A drone's wing panel slides onto a tube, and the tube slides into a sleeve in the centre wing. This part is fixed in the end of the tube. It gives the retaining screw a thread, guides the tube in, and sets its depth and its angle of rotation.

Measured outward from the tube's end:

- Tube: 40 mm outside, 35 mm inside. Its M5 screw hole lies 10 mm back from the end, through one wall.
- Sleeve: 40.4 mm bore, with a 4 mm pin across its full diameter. The pin's axis is 4 mm beyond the tube's end and parallel to the screw.
- Both ends of the tube take the same part; only one end meets a pin.
- Pull along the tube: about 150 N at 6 g.
- The joint is opened for every road trip.

Two tubes per aircraft, so 160 a year.

Tapping the tube itself would give only 2.5 mm of thread. This plug gives the M5 screw 6.4 mm, which is eight turns.

It is turned from thick 6061-T6 tube with a 22 mm bore. The 34.8 mm shank goes 18 mm into the tube and leaves 0.1 mm all round for epoxy. A shoulder of the tube's own diameter stops it at the end.

Beyond the shoulder an 8 mm nose tapers to 35 mm, so the tube finds the sleeve without catching. A slot 4.2 mm wide and 6 mm deep crosses the nose. Its bottom lies 2 mm beyond the tube's end, which is where the pin's near side stands.

The slot is milled in the same plane as the thread. When the pin drops home, the screw's holes are therefore either in line or exactly half a turn apart, because the slot fits the pin both ways round. If blank tube shows through the sleeve's screw hole, draw the tube back off the pin, turn it half a turn and push it home again.

The part in build123d (millimetres):

```python
"""Joiner nut. Bonded into each end of the joiner, up to its shoulder at z = 0. The nose leads into the sleeve, and its slot
stops on the centre sleeve's pin with the thread, which lies along x, under the screw's hole or half a turn from it."""

from build123d import *

JOINER_D = 40
JOINER_GRIP = 340
JOINER_SCREW_AT = 330  # each side of the joint
JOINER_NUT_D, JOINER_NUT_BORE, JOINER_NUT_L, JOINER_NOSE_L, JOINER_NOSE_D = 34.8, 22, 18, 8, 35
STOP_SLOT = (4.2, 6)
TOP = (Align.CENTER, Align.CENTER, Align.MAX)


def bore(place, d, depth):
    """A hole from a place, against its z."""
    with Locations(place):
        Cylinder(d / 2, depth, align=TOP, mode=Mode.SUBTRACT)


def turned(*profile):
    """A round piece from its half section (radius, z)."""
    with BuildPart() as part:
        with BuildSketch(Plane.XZ):
            with BuildLine():
                Polyline(*profile, close=True)
            make_face()
        revolve(axis=Axis.Z)
    return part.part


EASE = 0.5  # lead-in chamfers
JOINER_NUT_HOLE = Pos(JOINER_NUT_D / 2, 0, JOINER_SCREW_AT - JOINER_GRIP) * Rot(0, 90, 0)

r, inner, outer = JOINER_NUT_D / 2, JOINER_NUT_BORE / 2, JOINER_D / 2
with BuildPart() as end:
    add(turned((inner, -JOINER_NUT_L), (r - EASE, -JOINER_NUT_L), (r, EASE - JOINER_NUT_L), (r, 0), (outer, 0), (outer, 1), (JOINER_NOSE_D / 2, JOINER_NOSE_L), (inner, JOINER_NOSE_L)))
    with Locations((0, 0, JOINER_NOSE_L)):
        Box(JOINER_D, *STOP_SLOT, align=TOP, mode=Mode.SUBTRACT)
    bore(JOINER_NUT_HOLE, 5, r)

result = end.part
```
